- Front half of a round floor robot's rim. It slides 4 mm back on contact and works two switches.
- Datum: robot's centre on the floor, x forward, z up.
- Fixed wall behind it, below z 28 and above z 60: radius 158.2. A ledge at z 74.9 runs in to radius 153.
- Body tabs at z 25.3 to 28 reach radius 163.7, at 40 to 47° each side. A strip below them hangs from six 2.2 mm screws at (146.6, ±76), (105.2, ±126), (49.7, ±155).
- Forward stops on the body: faces at x 52.2, near the end screws. Nose slot: 3.2 wide, up to z 28. Back stop: a body tab round that slot, 4° to each side, z 25.3 to 28, reaches radius 163.95 and meets the bumper's wall.
- Switch levers (at y ±60) and return spring (at y ±54) press on its back, z 29 to 36.
- Infrared sensors look out at 0, ±15, ±32, ±50 and -75°, z 37 to 48, through a 1 mm sheet bonded in front. Below the sheet, z 25 to 29.4, a rubber band is bonded on and stands 1.5 mm proud.
- Blows of 0.1 J, indoors.
- 50,000 a year.

The bumper must take blows, hide the gap to the body and let the sensors see. I mould it in ABS with a 2.5 mm wall.

Its radius is 166.5 mm about a centre 4 mm ahead of the robot's. Pushed home it is concentric with the body, with 5.8 mm left to the fixed wall. A top lip reaches in to radius 154.5 and passes 0.4 mm over the ledge.

The front has a rebate up to 1.2 mm deep for the sheet and the rubber. Behind it five openings, z 32 to 50, clear all eight lines of sight, and solid posts between them tie sill to top.

Six lugs stand on the lower edge, with 1.75 mm pilots for the strip's screws. The two end lugs also meet the forward stops. A 2.6 mm rib runs in the nose slot, so a side blow swings that side back. Ribs at 44° ride on the tabs and carry the weight. Slides form the rebate, the openings and the lugs' tops.

The part in build123d (millimetres):

```python
"""Bumper."""

from functools import cache
from math import atan2, cos, degrees, radians, sin, sqrt, tan
from build123d import *

def polar(r, angle, centre=(0, 0)):
    return (centre[0] + r * cos(radians(angle)), centre[1] + r * sin(radians(angle)))


def bearing_of(a, b):
    return degrees(atan2(b[1] - a[1], b[0] - a[0]))


def both(*points):
    """Each point on the left and on the right."""
    return [(x, side * y) for x, y in points for side in (1, -1)]


WALL = 2
DRAFT = 1
STEEP = 0.6
PLAY = 0.3
SMALL_PILOT = 1.75
HEIGHT = 79
RIM_Z, SHOULDER_Z, ROUND = 28, 70, 8  # the upright wall and the round above it
BUMPER_R, BUMPER_TRAVEL, BUMPER_WALL = 166.5, 4, 2.5
BUMPER_AT = (BUMPER_TRAVEL, 0)
BUMPER_Z, BUMPER_TOP, BUMPER_LIP_R, BUMPER_ANGLE = 25, 77.5, 154.5, 90.6
WINDOW_ANGLE = 82
WINDOW_TOP = 52
WINDOW_R = 165.3
SILL_Z, OPENINGS = 32, [(-50, 50), (68, 111), (119, 165), (-111, -68), (-165, -119)]
BUMPER_BOSS_R = 161.6
BUMPER_BOSS_D = 5
BUMPER_BOSSES = both(*[(sqrt(BUMPER_BOSS_R**2 - y * y) + BUMPER_TRAVEL, y) for y in (76, 126, 155)])
HOOK_X = BUMPER_BOSSES[4][0] + BUMPER_BOSS_D / 2  # the end lugs stop the bumper here, against the body's forward stops
BUMPER_RIBS = (23.5, 44)
GUIDE_X, GUIDE_W = 160.3, 2.6  # a rib at the nose runs in a slot of the chassis, so a blow from aside swings that side back
CUT = Mode.SUBTRACT


def lean(height, taper=STEEP):
    return height * tan(radians(taper))


def discs(d, *places):
    with BuildSketch() as sketch:
        with Locations(*(places or [(0, 0)])):
            Circle(d / 2)
    return sketch.sketch


def rect(x0, x1, y0, y1, r=0, grow=0):
    with BuildSketch() as sketch:
        with Locations(((x0 + x1) / 2, (y0 + y1) / 2)):
            Rectangle(abs(x1 - x0) + 2 * grow, abs(y1 - y0) + 2 * grow)
        if r:
            fillet(sketch.vertices(), r)
    return sketch.sketch


def poly(*corners):
    """A corner is (x, y), or (x, y, radius) if it is rounded."""
    with BuildSketch() as sketch:
        Polygon(*[c[:2] for c in corners], align=None)
        for c in corners:
            if len(c) > 2 and c[2]:
                fillet(sketch.vertices().sort_by_distance((*c[:2], 0))[0], c[2])
    return sketch.sketch


def merged(*sketches, within=None, less=None):
    with BuildSketch() as sketch:
        for one in sketches:
            add(one)
        if within:
            add(within, mode=Mode.INTERSECT)
        if less:
            add(less, mode=CUT)
    return sketch.sketch


def prism(sketch, z0, z1, taper=DRAFT, plane=Plane.XY, r=0):
    """The sketch extruded from z0 to z1 above the plane; it narrows on the way by the draft angle, and r rounds its far end."""
    way, solids = Vector(0, 0, 1 if z1 > z0 else -1), []
    for face in sketch.faces():
        with BuildPart() as body:
            extrude(face, abs(z1 - z0), dir=way)
            if taper:
                draft([f for f in body.faces() if abs(f.normal_at().Z) < 0.5], Plane((0, 0, 0), z_dir=way), taper)
            if r:
                fillet(body.faces().sort_by(Axis((0, 0, 0), way))[-1].edges(), r)
        solids.append(body.solid().moved(plane.offset(z0).location))
    return Part(solids)


def pad(sketch, z0, z1, taper=DRAFT, mode=Mode.ADD, plane=Plane.XY, r=0):
    add(prism(sketch, z0, z1, taper, plane, r), mode=mode)


def pocket(sketch, z0, z1, taper=DRAFT, plane=Plane.XY, r=0):
    pad(sketch, z0, z1, taper, CUT, plane, r)


def holes(d, places, z0, z1, plane=Plane.XY):
    pocket(discs(d, *places), z0, z1, 0, plane)


def turned(profile, a0=0, a1=360, centre=(0, 0)):
    """A profile of (radius, height) revolved from a0 to a1 about an upright axis."""
    with BuildPart() as body:
        with BuildSketch(Plane.XZ):
            add(profile)
        revolve(axis=Axis.Z, revolution_arc=a1 - a0)
    return body.part.moved(Location((*centre, 0), (0, 0, a0)))


@cache
def bumper_core():
    """The window's rebate and the openings behind it: one side core, drawn forward."""
    end, far = polar(WINDOW_R, WINDOW_ANGLE, BUMPER_AT)[0], 210
    with BuildPart() as core:
        pad(merged(rect(end, far, -BUMPER_R, BUMPER_R), less=discs(2 * WINDOW_R, BUMPER_AT)), BUMPER_Z, WINDOW_TOP, 0)
        for y0, y1 in OPENINGS:
            pad(merged(rect(end + 6, far, y0, y1), less=discs(2 * (BUMPER_R - BUMPER_WALL - 0.4), BUMPER_AT)), SILL_Z, WINDOW_TOP - WALL, 0)
    return core.part


@cache
def make_bumper():
    inner, slope = BUMPER_R - BUMPER_WALL, lean(BUMPER_TOP - BUMPER_Z)
    half, root = BUMPER_BOSS_D / 2, inner + 0.8
    lugs = [poly((BUMPER_BOSS_R - half, -half, half - 0.3), (root, -half), (root, half), (BUMPER_BOSS_R - half, half, half - 0.3))
            .rotate(Axis.Z, bearing_of(BUMPER_AT, boss)).translate(BUMPER_AT) for boss in BUMPER_BOSSES[:4]]
    hooks = [merged(rect(x - half, HOOK_X, y - s * half, s * BUMPER_R, 0.5), within=discs(2 * root, BUMPER_AT)) for (x, y), s in zip(BUMPER_BOSSES[4:], (1, -1))]
    with BuildPart() as ribs:  # the outer two ride on the front tabs of the chassis
        pad(merged(*[rect(inner - 5, BUMPER_R, -1.1, 1.1).rotate(Axis.Z, s * a).translate(BUMPER_AT) for a in BUMPER_RIBS for s in (1, -1)]), BUMPER_TOP, RIM_Z + PLAY, STEEP)
        add(turned(poly((0, BUMPER_Z), (inner + 0.6, BUMPER_Z), (inner + 0.6 - slope, BUMPER_TOP - 1, ROUND - 1), (0, BUMPER_TOP - 1)), centre=BUMPER_AT), mode=Mode.INTERSECT)
    with BuildPart() as bumper:
        add(turned(poly((inner, BUMPER_Z), (BUMPER_R, BUMPER_Z), (BUMPER_R - slope, BUMPER_TOP, ROUND), (BUMPER_LIP_R, BUMPER_TOP, 1), (BUMPER_LIP_R - 0.1, BUMPER_TOP - 2.2),
                        (inner - slope, BUMPER_TOP - 2.2, ROUND - 2.4)), -BUMPER_ANGLE, BUMPER_ANGLE, BUMPER_AT))
        for side in (1, -1):  # the lip runs out and rounds down at each end
            pocket(poly((0, side * 150), (18, side * 150), (16, side * 153.5), (0, side * 162)), BUMPER_TOP, SHOULDER_Z, 0)
        pocket(poly((0, SHOULDER_Z - 4), (9, BUMPER_TOP + 0.1, 14), (22, BUMPER_TOP + 0.1), (22, HEIGHT), (0, HEIGHT)), -BUMPER_R - 1, BUMPER_R + 1, 0, Plane.XZ)
        add(ribs.part)
        pad(merged(*lugs, *hooks, rect(GUIDE_X, BUMPER_TRAVEL + root, -GUIDE_W / 2, GUIDE_W / 2)), SILL_Z, BUMPER_Z, STEEP)  # six screw lugs and the guide run into the wall at full width
        add(bumper_core(), mode=CUT)
        holes(SMALL_PILOT, BUMPER_BOSSES, BUMPER_Z, SILL_Z - 0.6)
    return bumper.part


result = make_bumper()
```
